- A hand grip on the steel doors of a switchgear cabinet. Most sit on drawers, which are pulled out by them.
- The door is 1.5 thick, with two holes of 4.5 at 131 centres along the grip. Screws can be driven only from behind the door.
- A gloved hand must fit behind the grip.
- One hand may pull with the whole 350 N that a drawer can need.
- It may stand up to 50 off the door and be up to 25 wide.
- Indoors; touched daily, close to live equipment, so insulating.
- 8,000 a year.

Glass-filled nylon insulates and is stiff enough for a hollow grip, and 8,000 a year carry the mould.

The handle is a bow 170 long, 20 wide and 49 high. The arch under it leaves 106 along the door and 34 of height in the middle for the fingers. The crown above is a channel 15 deep with 2.5 walls, open toward the door so that one core forms it. As a simple beam between its screws it sees 350 x 131/4 = 11,500 N mm, which is about 46 MPa in its open edges.

The gloved hand sets the arch's height. A large finger, 21 thick, takes 24 in a glove of 1.5, and the arch leaves about 31 over the outer fingers. A handle 41 high, with its arch 8 lower, would leave them only about 23. The release handle, which has the same bow with a button in one foot, needs the same 8, and its designer is asked for it; the button, 55 high, still stands proud.

Screws of 4.2 x 25 come through the door into 9.2 bosses. Each boss starts with a 4.8 bore, 14 deep, so the thread bites deep in the foot and not at its rim. The pilot runs on to 39 from the door, past the screw's end, and leaves 3 to 5 of nylon under the crown's face; ended at 31, it would leave a lump of 11 or more that sinks the face. Cross ribs of 2.2 tie the bosses to the walls and close the feet toward the fingers. The feet are 28 and 36 long.

The model, in FreeCAD:

```python
"""Pull handle."""

import math

import FreeCAD as App
import Part
from FreeCAD import Vector

SMALL_PILOT = 3.3
SLIP = 0.2
DRAFT, LEAST_DRAFT = 1, 0.5
SKIN = 2.5
PULL_LENGTH, PULL_WIDTH, PULL_HIGH = 170, 20, 49
PULL_SCREWS = (-71, 60)
PULL_ARCH = (-57, 49)
PULL_SHOULDER, PULL_LEAN, PULL_ROUND = 39, 1, 5
ARCH_HIGH, ARCH_LEAN = (28, 34, 29), 3  # left, middle, right; a large gloved finger takes 24
PULL_COUNTERBORE = (4.8, 14)
PULL_PILOT = 39  # cores the boss to just under the crown
PULL_BOSS = 9.2
PULL_RIB = 2.2
SIDES = (-1, 1)


def narrowing(height, draft):
    """What a draft takes off each side over a height."""
    return height * math.tan(math.radians(draft))


def bar(width, high):
    """A bar along x, its long sides drafted to narrow upwards."""
    length = PULL_LENGTH + 4
    low, top = width / 2, width / 2 - narrowing(high, DRAFT)
    points = [(-low, 0), (low, 0), (top, high), (-top, high), (-low, 0)]
    profile = Part.makePolygon([Vector(-length / 2, y, z) for y, z in points])
    return Part.Face(profile).extrude(Vector(length, 0, 0))


def rib(x):
    """A cross rib, narrowing downwards."""
    top = PULL_RIB / 2
    low = top - narrowing(PULL_HIGH, LEAST_DRAFT)
    points = [(x - low, 0), (x + low, 0), (x + top, PULL_HIGH), (x - top, PULL_HIGH), (x - low, 0)]
    profile = Part.makePolygon([Vector(px, -PULL_WIDTH / 2, z) for px, z in points])
    return Part.Face(profile).extrude(Vector(0, PULL_WIDTH, 0))


def drafted_pin(x, diameter, start, end):
    """An upright round pin, narrowing from z = start to z = end."""
    wide = diameter / 2
    narrow = wide - narrowing(abs(end - start), LEAST_DRAFT)
    if end > start:
        return Part.makeCone(wide, narrow, end - start, Vector(x, 0, start))
    return Part.makeCone(narrow, wide, start - end, Vector(x, 0, end))


def arched(start, left, right, end, crown, radius):
    """A block across the handle with an arched top; radius rounds the arch's two ends."""
    start, left, right, end, crown = [
        Vector(x, -PULL_WIDTH, z) for x, z in (start, left, right, end, crown)
    ]
    sides = Part.makePolygon([start, left, right, end])
    top = Part.Arc(end, crown, start).toShape()
    block = Part.Face(Part.Wire(sides.Edges + [top])).extrude(Vector(0, 2 * PULL_WIDTH, 0))
    corners = [e for e in block.Edges if abs(e.CenterOfMass.y) < 1e-4 and e.CenterOfMass.z > 1]
    return block.makeFillet(radius, corners)


def bow(wall=0):
    """A pull handle's ends and crown from the side; with a wall, the room inside them."""
    end, shoulder = PULL_LENGTH / 2 - wall, PULL_SHOULDER - wall
    return arched(
        (PULL_LEAN - end, shoulder),
        (-end, 0),
        (end, 0),
        (end - PULL_LEAN, shoulder),
        (0, PULL_HIGH - wall),
        PULL_ROUND - wall,
    )


def arch():
    """The room for the fingers under a pull handle."""
    left, right = PULL_ARCH
    start, crown, end = zip((left + ARCH_LEAN, 0, right - ARCH_LEAN), ARCH_HIGH)
    return arched(start, (left, 0), (right, 0), end, crown, PULL_ROUND)


def pull_shell():
    """Hollow from below; cross ribs close its feet and tie the screws' bosses to the walls."""
    ribs = list(PULL_SCREWS) + [x + side * (PULL_RIB + SLIP) / 2 for x, side in zip(PULL_ARCH, SIDES)]
    room = bar(PULL_WIDTH - 2 * SKIN, PULL_HIGH).common(bow(SKIN))
    for x in PULL_SCREWS:
        room = room.cut(drafted_pin(x, PULL_BOSS, PULL_HIGH, 0))
    for x in ribs:
        room = room.cut(rib(x))

    shell = bar(PULL_WIDTH, PULL_HIGH + 1).common(bow())
    shell = shell.cut(arch()).cut(room)
    for x in PULL_SCREWS:
        shell = shell.cut(drafted_pin(x, PULL_COUNTERBORE[0], 0, PULL_COUNTERBORE[1]))
        shell = shell.cut(drafted_pin(x, SMALL_PILOT, PULL_COUNTERBORE[1], PULL_PILOT))
    return shell.removeSplitter()


result = pull_shell()
Part.show(result)
```
